- Upright at a rear corner of a wooden hall chest. It finishes the side's raw rear edge and holds the back sheet.
- Measure from the side's outer face (inward) and its rear edge (rearward).
- Side: 18 mm plywood, 374 mm high.
- Below: a foot whose top reaches 6 mm outside the side and 20 mm behind it. Above: the seat's flat underside, 374 mm higher.
- Back sheet: 6 mm thick, its edge 21.5 mm inward of the side's outer face, its rear face 20 mm behind the side's edge.
- Shoes need the space from 50 mm inward.
- Load: half of a 180 N sideways push at seat height, passed between side and back sheet.
- Heated hall; the outer face is in view.
- Two per chest, one at each side: 600 a year.

The post is seen from the side and takes screws, so it is solid oak, sawn to 45 x 20 x 374 mm. Its 20 mm thickness brings it flush with the rear of the foot.

A rebate 20 mm wide and 6 mm deep takes the back sheet flush. The 14 mm of oak left in front of it holds four screws in pilots 10 mm deep.

Three 6 mm dowels join the post to the side's edge. Their holes are 12.5 mm deep and stop 7.5 mm short of the rear face. The post reaches 41 mm inward, so it stays out of the shoe space. It stands 4 mm proud of the side's outer face.

All holes are symmetrical about mid-height. Turned end for end, the same post fits the other side, so there is one part to make and stock.

The part in FreeCAD (millimetres):

```python
"""Rear post. Alike at both ends, so that it serves either side.

x runs outward from the post's inner edge, which lies 41 mm inward of the side's outer face,
y rearward from the side's rear edge, and z up from mid-height.
"""

import FreeCAD as App
import Part
from FreeCAD import Vector

HEIGHT = 510
SMALL_DOWEL = (6, 30)
FACE_DEPTH = 12.5
SMALL_SCREW = (3, 16, 2.1, 3.4)
TOP_T = 38
CASE_TOP = HEIGHT - TOP_T
BASE_H = 98
CASE_W = 700
SIDE_T = 18
SIDE_MID = (CASE_W - SIDE_T) / 2
POST_W, POST_T, POST_PROUD = 45, 20, 4
POST_X = CASE_W / 2 + POST_PROUD - POST_W
CASE_H = CASE_TOP - BASE_H
POST_DOWELS = (-128, 0, 128)
BACK_T = 6
REBATE_W = 20
BACK_SCREWS = (-165, -55, 55, 165)

rebate = Part.makeBox(REBATE_W, BACK_T, CASE_H, Vector(0, POST_T - BACK_T, -CASE_H / 2))

dowel_holes = [
    Part.makeCylinder(SMALL_DOWEL[0] / 2, FACE_DEPTH, Vector(SIDE_MID - POST_X, 0, z), Vector(0, 1, 0))
    for z in POST_DOWELS
]
screw_holes = [
    Part.makeCylinder(
        SMALL_SCREW[2] / 2,
        SMALL_SCREW[1] - BACK_T,
        Vector(REBATE_W / 2, POST_T - BACK_T, z),
        Vector(0, -1, 0),
    )
    for z in BACK_SCREWS
]

post = Part.makeBox(POST_W, POST_T, CASE_H, Vector(0, 0, -CASE_H / 2))
post = post.cut(rebate).cut(dowel_holes + screw_holes)

result = post
Part.show(result)
```
